A toy robot's arm stands on a turret that turns on a fixed pedestal, and this part joins the turret to the gear that turns it, with up to 1.2 N m of torque and 0.55 N m of tilting. With heights from the turret's underside, the turret's 1.5 mm floor has a hexagonal opening 24.1 mm across flats, and its two halves close round the part from the sides under ribs at +2.9 mm; the pedestal's ABS bearing bore, 22.1 mm, runs from −0.5 to −4.4 mm; the gear's web lies from −5.2 to −7.2 mm, with three 4.16 mm holes on a 7.6 mm radius and, between them, three holes for 2 mm screws on a 7.4 mm radius, entered from below. Six motor leads pass up a 9 mm hole in the middle, and the yearly need is 20,000.

The part runs in an ABS bore, so I mould it in acetal, which slides well there.

A spigot of 22 mm turns in the pedestal with about 0.2 mm of play and tapers slightly downward, as the bore does. Above it a hexagon 24 mm across flats fills the turret's floor and carries the torque. A flange of 34 mm, 1.3 mm thick, lies on that floor and keeps the turret from lifting when the arm tilts it. The turret's halves trap the flange, so no screws are needed there.

At the gear, three pegs of 4 mm take the torque: 1.2/0.0076/3 = 53 N each, or about 4 MPa in shear. The three screws between them then only pull the gear up.

Inside, the hub is hollow down to a floor of 1.6 mm, with a wall of about 1.8 mm at the spigot, so it stays round as it cools. The screw bosses stand up in this hollow, around the 9 mm hole for the leads.

The part in FreeCAD (millimetres):

```python
"""Slew hub, upright as in use. Heights count from the ground: the turret's underside is at z = 120.8."""

import math
import FreeCAD as App
import Part
from FreeCAD import Vector

DRAFT, PIN_DRAFT = 0.8, 0.55  # degrees: on walls; on core pins and slim bosses
SMALL = 2.0
PILOT = 0.78
BOSS = 2.2


def tan(degrees):
    return math.tan(math.radians(degrees))


TURRET_FOOT = 120.8
SPIGOT_D = 22
SPIGOT_END = 115.6
HUB_FLATS = 24
CABLE_BORE = 9
TURRET_WALL = 1.5


def polar(radius, degrees, z=0.0):
    return Vector(radius * math.cos(math.radians(degrees)), radius * math.sin(math.radians(degrees)), z)


def hexagon(flats, z):
    corners = [polar(flats / math.sqrt(3), 60 * k, z) for k in range(6)]
    return Part.makePolygon(corners + corners[:1])


def turned(profile):
    """A profile of corners (radius, z), revolved about the z axis."""
    points = [Vector(r, 0, z) for r, z in profile]
    face = Part.Face(Part.makePolygon(points + points[:1]))
    return face.revolve(Vector(0, 0, 0), Vector(0, 0, 1), 360)


def post(root, tip, d, draft=DRAFT):
    """A round boss, d across at its tip and widening toward its root."""
    return Part.makeCone(d / 2 + (tip - root) * tan(draft), d / 2, tip - root, Vector(0, 0, root))


def blind(mouth, floor, d, draft=PIN_DRAFT):
    """A cored hole with a lead-in, d across at its floor."""
    r, way = d / 2 + abs(floor - mouth) * tan(draft), math.copysign(1, floor - mouth)
    return turned([(0, mouth - way * 0.1), (r + 0.4, mouth - way * 0.1), (r, mouth + way * 0.3), (d / 2, floor), (0, floor)])


def pilot(mouth, floor, screw=SMALL):
    """The hole for a thread-forming screw, true to size where the screw grips."""
    return blind(mouth, floor, PILOT * screw - 2 * (abs(floor - mouth) - 1.5 * screw) * tan(PIN_DRAFT))


def ring(shape, radius, turns):
    """Copies of a shape on the z axis, moved out to radius and turned about the axis."""
    moved = shape.translated(Vector(radius, 0, 0))
    return [moved.rotated(Vector(0, 0, 0), Vector(0, 0, 1), turn) for turn in turns]


SLEW_SCREWS = 7.4, (0, 120, 240)
SLEW_PEGS, SLEW_PEG_D, SLEW_WEB = (7.6, (60, 180, 300)), 4, 2  # they carry the torque from gear to hub
HUB_FLANGE = (TURRET_FOOT + TURRET_WALL, TURRET_FOOT + TURRET_WALL + 1.3)

peg, tip = SLEW_PEG_D / 2, SPIGOT_END - SLEW_WEB

spigot = turned([(0, SPIGOT_END), (SPIGOT_D / 2 - 0.4, SPIGOT_END), (SPIGOT_D / 2 - 0.06, SPIGOT_END + 0.4), (SPIGOT_D / 2, TURRET_FOOT), (0, TURRET_FOOT)])
key = Part.makeLoft([hexagon(HUB_FLATS - 2 * TURRET_WALL * tan(DRAFT), TURRET_FOOT), hexagon(HUB_FLATS, HUB_FLANGE[0])], True, True)
flange = post(*HUB_FLANGE, 34)
hub = spigot.fuse([key, flange]).removeSplitter()

recess = turned([(0, HUB_FLANGE[1]), (10.6, HUB_FLANGE[1]), (9.3, HUB_FLANGE[0] - 0.5), (9.2, SPIGOT_END + 1.6), (0, SPIGOT_END + 1.6)])
hub = hub.cut(recess)

bosses = ring(post(SPIGOT_END + 1, SPIGOT_END + 6.6, BOSS * SMALL), *SLEW_SCREWS)
pegs = ring(turned([(0, SPIGOT_END + 0.5), (peg, SPIGOT_END + 0.5), (peg, tip + 0.3), (peg - 0.3, tip), (0, tip)]), *SLEW_PEGS)
hub = hub.fuse(bosses + pegs).removeSplitter()

bore = Part.makeCylinder(CABLE_BORE / 2, 2, Vector(0, 0, SPIGOT_END))
pilots = ring(pilot(SPIGOT_END, SPIGOT_END + 6.6), *SLEW_SCREWS)
hub = hub.cut([bore] + pilots)

result = hub
Part.show(result)
```
